The seat carries the lock of a guard switch and joins its head to the plastic body. Heights are from the body's top.

- Body: socket 16.2 across, 18.5 deep, opening into a room, and widened to 18.4 over its top 2 mm for a 16 x 1.5 O-ring; four 3.3 holes, 1.4 deep, on a 16.6 square. The head must fit in four positions.
- A 2 mm fork with 12.8 between its legs slides in from 18.85 to 20.85 below and holds the head down.
- Axle 5 x 25 at +15, with a wheel 21 across and 8 wide.
- Two 1.2 mm blocker plates, inner faces 6.85 from the middle, rock on edges at +6.5. Their 3 mm springs press outward at +22.2 and end 11.1 from the middle.
- Lock bolt 7.95 on the centreline, with a bush 10 x 4 and an 8 x 1.2 O-ring. Its armature, 12.3 across, rises with it and must stop against the seat at 23.5 below.
- Cover shell: 30 square, cavity 26.4 x 24, M3 screws on a 22 square. Its corners are cut away 6.65 square up to +5, its screw holes are 5.9 wide up to +9.7, and an outlet 6 x 1.2 at the foot of its back wall lets water out.

The axle takes 2,700 N forward and the bolt 1,170 N back; together that is 33 Nm on the body's top. Wet; 30,000 a year.

Axle load and bending rule out plastic. Each cheek bears 1,350 N from the 5 mm axle over 3.5 mm: about 77 MPa. The collar, 16 mm outside and bored 10 at its root, sees 33,000 / 340 = 97 MPa. Die-cast zinc carries both. It also forms cheeks, plate, collar and corner blocks in one shot, so only bores and threads are machined.

A square neck of 12.5 mm, 2.3 high, takes the fork in any of four positions. The collar centres the head; four 3 mm dowels only keep it from turning.

Above the 4 mm plate stand two cheeks with spring pockets, a rib for each blocker to rock on and a guide 0.1 mm from each face of the wheel. Spigots 5.6 across hold the M3 threads and locate the shell. The bolt's bore widens to 10 at the top, with the O-ring below the bush. A notch at the back drains the plate.

The model, in CadQuery:

```python
"""Head seat."""

from math import radians, tan
import cadquery as cq

DRAFT, FULL_DRAFT = 0.6, 1
LENGTH = 165
HEAD_W = 30
HEAD_H = 30.5
HEAD_R = 2
CORNER_W = 6.5
CORNER_H = 5
HEAD_SCREW_PITCH = 22
HOOD_X, HOOD_Y, HOOD_H, SEAT_T, SPIGOT_D, SPIGOT_H = 26.4, 24, 27.5, 4, 5.6, 9.5
AXLE_H = 15
AXLE_D = 5
CHEEK_X = 8.35
CHEEK_T = 4.15
COLLAR_D = 16
COLLAR_L = 23.5
NECK_AF = 12.5
FORK_T = 2
FORK_Z = 144.15
DOWEL_D = 3
DOWEL_H = 1.3
DOWEL_PITCH = 16.6
DRAIN_W = 6
NECK_L = FORK_T + 0.3
WHEEL_W = 8
FLAP_X = 6.85
FLAP_PIVOT = -8.5
SPRING_AT = 7.2
SPRING_SEAT = 3.3
SPRING_BACK = 11.1
CHEEK_TOP = AXLE_H + SPRING_AT + SPRING_SEAT / 2
BOLT_D = 8
BUSH_D = 10
BUSH_L = 4
BOLT_SEAL_W = 1.5
BUSH_DEPTH = BUSH_L + BOLT_SEAL_W


def drafted(sketch, z, depth, draft=DRAFT):
    """The sketch at that height, narrowing as it is drawn upwards."""
    return cq.Workplane("XY", origin=(0, 0, z)).placeSketch(sketch).extrude(depth, taper=draft)


def panes(*spans, r=0.5):
    """Rounded rectangles (x0, x1, y0, y1), each with its mirror image in x."""
    sketch = cq.Sketch()
    for x0, x1, y0, y1 in spans:
        places = {(side * (x0 + x1) / 2, (y0 + y1) / 2) for side in (-1, 1)}
        sketch = sketch.push(places).rect(x1 - x0, y1 - y0)
    return sketch.reset().vertices().fillet(r)


def head_corners(width, r):
    """Four squares that reach so far into the head's corners."""
    inner = HEAD_W / 2 - width
    return panes((inner, HEAD_W, inner, HEAD_W), (inner, HEAD_W, -HEAD_W, -inner), r=r)


def head_block():
    return drafted(panes((-HEAD_W / 2, HEAD_W / 2, -HEAD_W / 2, HEAD_W / 2), r=HEAD_R), 0, HEAD_H)


def drain():
    """Lets water out at the back of the head"""
    return panes((-DRAIN_W / 2, DRAIN_W / 2, HOOD_Y / 2 - 1.5, HEAD_W))


def make_cheek():
    """One cheek, with a pocket for a blocker's spring"""
    foot = 13.8 / 2
    top = foot - (CHEEK_TOP - SEAT_T) / tan(radians(82))
    sides = (
        cq.Workplane("XY", origin=(0, 0, SEAT_T))
        .center(CHEEK_X + CHEEK_T / 2, 0)
        .rect(CHEEK_T, 18)
        .extrude(HOOD_H, taper=FULL_DRAFT)
    )
    pocket = (
        cq.Workplane("YZ", origin=(SPRING_BACK, 0, AXLE_H + SPRING_AT + 2))
        .slot2D(4 + SPRING_SEAT, SPRING_SEAT, 90)
        .extrude(-CHEEK_T)
    )
    return (
        cq.Workplane("YZ")
        .polyline([(-foot, SEAT_T), (foot, SEAT_T), (top, CHEEK_TOP), (-top, CHEEK_TOP)])
        .close()
        .extrude(HEAD_W / 2)
        .intersect(sides)
        .cut(pocket)
    )


def make_bore():
    """Room for the bolt, with its bush and O-ring at the top"""
    bush_z = SEAT_T - BUSH_DEPTH
    drill_r = BUSH_D / 2 - 0.1
    return (
        cq.Workplane("XZ")
        .polyline([
            (0, -COLLAR_L),
            (BOLT_D / 2 + 0.5, -COLLAR_L),
            (BOLT_D / 2, -COLLAR_L + 0.5),
            (BOLT_D / 2, bush_z - (drill_r - BOLT_D / 2) / tan(radians(59))),
            (drill_r, bush_z),
            (BUSH_D / 2, bush_z),
            (BUSH_D / 2, SEAT_T),
            (0, SEAT_T),
        ])
        .close()
        .revolve(360, (0, 0, 0), (0, 1, 0))
    )


def make_head_seat():
    """Corner blocks, the cheeks that carry the axle, and the collar that guides the bolt."""
    seat = drafted(head_corners(CORNER_W, 0.6), 0, CORNER_H, FULL_DRAFT).intersect(head_block())
    plate = panes((0.2 - HOOD_X / 2, HOOD_X / 2 - 0.2, 0.2 - HOOD_Y / 2, HOOD_Y / 2 - 0.2), r=1)
    seat = seat.union(drafted(plate, 0, SEAT_T, FULL_DRAFT))
    spigots = (
        cq.Workplane("XY")
        .rarray(HEAD_SCREW_PITCH, HEAD_SCREW_PITCH, 2, 2)
        .circle(SPIGOT_D / 2)
        .extrude(SPIGOT_H, taper=DRAFT)
    )
    cheek = make_cheek()
    seat = seat.union(spigots).union(cheek).union(cheek.mirror("YZ"))

    # Round the roots of the cheeks
    reach = CHEEK_X + CHEEK_T + 0.1
    seat = seat.edges(
        cq.selectors.BoxSelector((-reach, -7, SEAT_T - 0.1), (reach, 7, SEAT_T + 0.1))
    ).fillet(0.35)

    # A rib for each blocker to rock on, and a guide for each face of the wheel
    ribs = panes((BUSH_D / 2 + 0.45, FLAP_X, -7, 2.2))
    guides = panes((WHEEL_W / 2 + 0.1, 5.9, -9, -3.8))
    seat = seat.union(drafted(ribs, SEAT_T, AXLE_H + FLAP_PIVOT - SEAT_T))
    seat = seat.union(drafted(guides, SEAT_T, 7.5))

    # The collar, rounded at its root
    collar = cq.Workplane("YX").circle(COLLAR_D / 2).extrude(COLLAR_L, taper=DRAFT)
    reach = COLLAR_D / 2 + 0.1
    seat = (
        seat.union(collar)
        .edges(cq.selectors.BoxSelector((-reach, -reach, -0.1), (reach, reach, 0.1)))
        .fillet(0.4)
    )
    dowels = (
        cq.Workplane("YX")
        .rarray(DOWEL_PITCH, DOWEL_PITCH, 2, 2)
        .circle(DOWEL_D / 2)
        .extrude(DOWEL_H, taper=DRAFT)
    )
    seat = seat.union(dowels).cut(drafted(drain(), 0, SEAT_T, -FULL_DRAFT))

    # square neck: four positions of the head
    neck = (
        cq.Workplane("XY", origin=(0, 0, FORK_Z - LENGTH))
        .circle(COLLAR_D)
        .rect(NECK_AF, NECK_AF)
        .extrude(NECK_L)
    )
    axle = (
        cq.Workplane("YZ", origin=(0, 0, AXLE_H))
        .circle(AXLE_D / 2)
        .extrude(HEAD_W / 2, both=True)
    )
    screws = (
        cq.Workplane("XY")
        .rarray(HEAD_SCREW_PITCH, HEAD_SCREW_PITCH, 2, 2)
        .circle(1.5)
        .extrude(SPIGOT_H)
    )
    return seat.cut(neck).cut(make_bore()).cut(axle).cut(screws)


result = make_head_seat()
```
